- Keeps grass and fingers out of the right side of a quadcopter's board stack.
- Datum: craft centre on the ground; x aft, y right, z up.
- Lower plate: z = 12 to 14.5, slots 5.4 × 1.8 at (±17, 22.4), each with a recess 1.1 deep on its far side, widened inboard.
- Upper plate: z = 35.5 to 37.5, edge y = 17.6, the same slots at x = -21.8 and 22.4, y = 15.4.
- Metal legs before and behind: x = ±23.2 at the foot, about -26.7 and 27.4 at the top, out to y = 30.
- Widest board: y = 20.5 at z = 17.7 to 19.3.
- USB socket and button face right at x = -1.6, z = 27.3.
- A 20 mm battery strap passes close under the upper plate near x = 0.
- Crashes and dust; 1,500 a year.

Because the cover must give in a crash, it is moulded in TPU with a 1.2 mm wall, and its own tabs hold it in the plates' slots.

Two tabs enter each plate. Each is 1.4 mm thick with a 0.8 mm barb facing inboard, which catches in the recess on the plate's far side and ends just short of the surface. The feet of the lower tabs widen outward by 4 degrees a side, so that the mould's halves can shut on them.

In the middle the wall runs close to the boards, just under 1 mm clear of the widest. Towards the ends it swells out to meet the legs. The wall's 1.2 mm is measured straight across the craft, so on the steepest of these slopes it is only about 0.84 mm thick; TPU still fills that over so short a way. A notch in the top edge, 20 to 22 mm wide, passes the strap, and two small posts lean on the upper plate's edge either side of it. The 16 × 7.4 mm window takes a USB plug and leaves the button in reach.

The model, in CadQuery:

```python
"""Right side cover."""

from math import hypot, radians, tan
import cadquery as cq

BOTTOM_Z = 3.5
BOTTOM_T = 2.5
ARM_T = 6
MID_T = 2.5
TOP_T = 2
ARM_Z = BOTTOM_Z + BOTTOM_T
DECK_Z = ARM_Z + ARM_T  # the face that motors and middle plate stand on
MID_Z = DECK_Z + MID_T
TOP_Z = 35.5
ROOF_Z = TOP_Z + TOP_T
BODY_HALF = 17.6
SHUT_ANGLE = 4  # hidden edges lean by this where a mould's halves shut on each other
SHUT = tan(radians(SHUT_ANGLE))
STACK_BOSS_H = 1.5
SIDE_WALL, SIDE_TOP = 1.2, TOP_Z - 0.1
SIDE_LEVELS = (MID_Z, 17, 21.5, 28.5, 33, SIDE_TOP)
SIDE_ROWS = [(-26.2, -22.4, (29.6, 29.6, 28.2, 24.4, 21.8, 19.4)), (-21, -17.6, (29.4, 29.4, 27.8, 24.2, 22.4, 21)), (-14, -9, (23.6, 23.2, 22.3, 22.9, 22.7, 22.4)),
             (14, 10, (23.2, 23, 22.3, 22.9, 22.7, 22.2)), (21, 17.6, (29.4, 29.4, 27.4, 24.2, 22.4, 20.8)), (26.6, 22.4, (29.6, 29.6, 28.2, 25, 22, 19.4))]
STRAP_GAP = [(-11.8, TOP_Z + 1), (-8.3, 32.4), (11.5, 32.4), (11.5, TOP_Z + 1)]
SIDE_TAB_X = (-21.8, 22.4)
SIDE_TAB_W = 3.6
SIDE_TAB_T = 1.4
UPPER_TAB_Y, LOWER_TAB_X, LOWER_TAB_Y = 15.4, (-17, 17), 22.4
TAB_BARB, BARB_ROOM = 0.8, 1.1  # each tab's barb faces inboard and catches in a recess on the far side of its plate
SIDE_RIBS_X, SIDE_RIB_W, SIDE_RIB_Z, SIDE_RIB_H = (-19, -16, -13), 0.8, (29.4, 32.8), 0.8
SIDE_BEADS_Z, SIDE_BEAD_X, SIDE_POSTS_X = (22.4, 28.2), (-12.5, 12.6), (-17.6, 12.6)
USB_WINDOW, USB_WINDOW_X = (16, 7.4), -1.6  # for the USB plug and the boot button, right cover only
BOARD_T = 1.6
GROMMET_SHORT = 1.7
GROMMET_LONG = 2.4
GROMMET_H = GROMMET_SHORT + BOARD_T + GROMMET_LONG
STACK_Z = MID_Z + STACK_BOSS_H
FC_Z = STACK_Z + GROMMET_H + GROMMET_LONG


def slab(points, x, width):
    """A polygon of y, z points, as thick as width and centred on x; a third number rounds that corner."""
    body = cq.Workplane("YZ", origin=(x - width / 2, 0, 0)).polyline([p[:2] for p in points]).close().extrude(width)
    for y, z, *radius in points:
        if radius:
            body = body.edges(cq.selectors.NearestToPointSelector((x, y, z))).fillet(radius[0])
    return body


OUT = (0, 1, 0)


def side_room(inset):
    """All that lies inboard of a right side cover's outer face, moved in by inset."""
    sections = []
    for x_top, x_foot, ys in SIDE_ROWS:
        lean = (x_top - x_foot) / (SIDE_TOP - MID_Z)
        plane = cq.Plane(origin=(x_foot, 0, MID_Z), xDir=OUT, normal=(1, 0, -lean))
        rises = [(z - MID_Z) * hypot(1, lean) for z in SIDE_LEVELS]
        points = [(5, 0), *[(y - inset, h) for y, h in zip(ys, rises)], (5, rises[-1])]
        sections.append(cq.Wire.makePolygon([plane.toWorldCoords(p) for p in points], close=True))
    return cq.Workplane(obj=cq.Solid.makeLoft(sections, True))


def barbed_tab(y, root, far):
    """Section of a tab that enters a plate at the height root and ends just short of its far face."""
    way, inner, outer = (1 if far > root else -1), y - SIDE_TAB_T / 2, y + SIDE_TAB_T / 2
    catch, tip = far - way * (BARB_ROOM - 0.05), far - way * 0.05
    return [(outer, root), (outer, tip), (inner + 0.2, tip), (inner - TAB_BARB, catch + way * 0.3), (inner - TAB_BARB, catch), (inner, catch), (inner, root)]


def tab_foot(x):
    """The foot that ties a lower tab to the wall, widening outward."""
    inner, outer = LOWER_TAB_Y - SIDE_TAB_T / 2, 32
    half = [(SIDE_TAB_W / 2, inner), (SIDE_TAB_W / 2 + (outer - inner) * SHUT, outer)]
    plan = [*[(x + w, y) for w, y in half], *[(x - w, y) for w, y in half[::-1]]]
    return cq.Workplane("XY", origin=(0, 0, MID_Z)).polyline(plan).close().extrude(SIDE_TAB_T)


usb = True

ribs = (
    cq.Workplane("XZ")
    .pushPoints([(x, sum(SIDE_RIB_Z) / 2) for x in SIDE_RIBS_X])
    .rect(SIDE_RIB_W, SIDE_RIB_Z[1] - SIDE_RIB_Z[0])
    .extrude(-40)
    .pushPoints([(sum(SIDE_BEAD_X) / 2, z) for z in SIDE_BEADS_Z])
    .rect(SIDE_BEAD_X[1] - SIDE_BEAD_X[0], SIDE_WALL)
    .extrude(-40)
    .pushPoints([(SIDE_BEAD_X[1], SIDE_BEADS_Z[0] - SIDE_WALL / 2 + TOP_Z / 2)])
    .rect(SIDE_WALL, TOP_Z)
    .extrude(-40)
    .intersect(side_room(-SIDE_RIB_H))
)

cover = (
    side_room(0)
    .union(ribs)
    .cut(side_room(SIDE_WALL))
    .cut(cq.Workplane("XZ").polyline(STRAP_GAP).close().extrude(-40))
)

under, edge = TOP_Z - 1.8, BODY_HALF + 0.2
post = [(21.5, under), (20.4, TOP_Z + 1.2, 0.5), (edge, TOP_Z + 1.2)]
for x in SIDE_POSTS_X:  # they lean on the top plate's edge
    cover = cover.union(slab([(edge, TOP_Z - 0.4), (20, under), (22, under), (21.6, TOP_Z + 1.2, 0.5), (edge, TOP_Z + 1.2)], x, SIDE_WALL + 0.2))
for x in SIDE_TAB_X:  # hooks into the top plate
    hook = [(UPPER_TAB_Y - SIDE_TAB_T / 2, under), *post, (edge, TOP_Z), *barbed_tab(UPPER_TAB_Y, TOP_Z, ROOF_Z)[:-1]]
    cover = cover.union(slab(hook, x, SIDE_TAB_W))
for x in LOWER_TAB_X:  # hooks into the middle plate
    tab = tab_foot(x).intersect(side_room(SIDE_WALL / 2)).union(slab(barbed_tab(LOWER_TAB_Y, MID_Z, DECK_Z), x, SIDE_TAB_W))
    cover = cover.union(tab)
if usb:
    window = (
        cq.Workplane("XZ", origin=(USB_WINDOW_X, 0, FC_Z + BOARD_T + 1.6))
        .rect(*USB_WINDOW)
        .extrude(-40)
        .edges("|Y")
        .fillet(2)
    )
    cover = cover.cut(window)

result = cover
```
